Each drive wheel of a small robot hangs on an arm that swings on a pin, and this block ties the pin to the base. Take the point on the base's floor below the pin's middle, x outboard, y along the pin. The pin, 2 mm across and 18 mm long, lies 3 mm up. The arm's legs run on its ends, 12.4 mm apart inside. The floor, 2 mm thick, has 2.4 mm pegs, 1.2 mm high, at x 6, y ±8.5, and countersunk holes for 2.2 × 6.5 mm screws at x 6, y ±3.5. An encoder board hangs at x −3, down to 5 mm above the floor; its socket passes overhead at 6 mm. The arm presses the pin down with 2.5 N. The tyre, 31 mm outboard, pulls along the pin with up to 1.5 N at the motor's current limit. Both sides should share one piece; 300 a year.

The loads are a few newtons and the shape is small and stepped, so sintered PA12 does without tooling. Only the pin's seat needs accuracy. It is reamed to 1.95 mm, so the 2 mm pin presses in and the arm turns on its free ends.

The body is 12 mm long, which leaves 0.2 mm to each leg; its end faces take the tyre's pull. It stands 5.5 mm high, 0.5 mm under the socket, and its upper inboard edge is rounded to 2.5 mm beside the encoder board.

A foot of 5.6 × 22 mm, 4.5 mm high, gives the screws their full thread. One peg enters a round 2.6 mm socket, the other a 2.6 × 3.0 mm slot along the foot. The pair takes up 0.4 mm of scatter and still sets the angle. Turned half round, the block fits the other side.

The part in FreeCAD (millimetres):

```python
"""Pivot block. Holds the pin between the arm's legs; it stands on two pegs of the base, at +x.

The origin lies on the ground under the middle of the robot; the brief's datum is at (31, 0, 5)."""

import math

import FreeCAD as App
import Part
from FreeCAD import Vector

BELLY_Z = 3
WALL = 2
FLOOR_Z = BELLY_Z + WALL


def both(*points):
    """The points and their mirror images across the middle of the robot."""
    return [(side * x, y) for x, y in points for side in (1, -1)]


def fourfold(*points):
    return both(*points, *[(x, -y) for x, y in points])


PILOT_22 = 1.7
MOTOR_W = 12
PLATE_PEG_D = 2.4
PEG_PLAY = 0.2
SOCKET_DEPTH = 1.5
SHORT_RUN = 0.2
PIVOT_X = 31
PIVOT_Z = 8
PIN_D = 2
PIN_L = 18
PIN_PRESS = 0.05
KNUCKLE_R = 2.5
BLOCK_X, BLOCK_FOOT_L, BLOCK_FOOT_W, BLOCK_FOOT_H = 37, 5.6, 22, 4.5  # the pivot block's foot
BLOCK_SCREWS, BLOCK_PEGS = fourfold((BLOCK_X, 3.5)), fourfold((BLOCK_X, 8.5))


def hole_and_slot(points, d, run, z, depth):
    """Seats for a pair of pegs: a round one, and a slot that points at it and takes up the scatter of their distance."""
    (x0, y0), (x1, y1) = points
    r = d / 2
    hole = Part.makeCylinder(r, depth, Vector(x0, y0, z))
    a, b, c, e = Vector(-run, -r, 0), Vector(run, -r, 0), Vector(run, r, 0), Vector(-run, r, 0)
    outline = Part.Wire([
        Part.LineSegment(a, b).toShape(),
        Part.Arc(b, Vector(run + r, 0, 0), c).toShape(),
        Part.LineSegment(c, e).toShape(),
        Part.Arc(e, Vector(-run - r, 0, 0), a).toShape(),
    ])
    slot = Part.Face(outline).extrude(Vector(0, 0, depth))
    slot.Placement = App.Placement(
        Vector(x1, y1, z), App.Rotation(Vector(0, 0, 1), math.degrees(math.atan2(y1 - y0, x1 - x0)))
    )
    return [hole, slot]


back, screws, sockets = PIVOT_X - KNUCKLE_R, *([(x, y) for x, y in points if x > 0] for points in (BLOCK_SCREWS, BLOCK_PEGS))

block = Part.makeBox(2 * KNUCKLE_R + 1, MOTOR_W, PIVOT_Z + KNUCKLE_R - FLOOR_Z, Vector(back, -MOTOR_W / 2, FLOOR_Z))
top_back = Vector(back, 0, PIVOT_Z + KNUCKLE_R)
block = block.makeFillet(KNUCKLE_R, [e for e in block.Edges if e.CenterOfMass.distanceToPoint(top_back) < 1e-4])

foot = Part.makeBox(
    BLOCK_FOOT_L, BLOCK_FOOT_W, BLOCK_FOOT_H, Vector(BLOCK_X - BLOCK_FOOT_L / 2, -BLOCK_FOOT_W / 2, FLOOR_Z)
)
foot = foot.makeFillet(1, [e for e in foot.Edges if e.BoundBox.ZLength > BLOCK_FOOT_H / 2])
block = block.fuse(foot).removeSplitter()

cuts = [Part.makeCylinder((PIN_D - PIN_PRESS) / 2, 2 * PIN_L, Vector(PIVOT_X, -PIN_L, PIVOT_Z), Vector(0, 1, 0))]
cuts += [Part.makeCylinder(PILOT_22 / 2, BLOCK_FOOT_H, Vector(x, y, FLOOR_Z)) for x, y in screws]
cuts += hole_and_slot(sockets, PLATE_PEG_D + PEG_PLAY, SHORT_RUN, FLOOR_Z, SOCKET_DEPTH)
for tool in cuts:
    block = block.cut(tool)

result = block.removeSplitter()
Part.show(result)
```
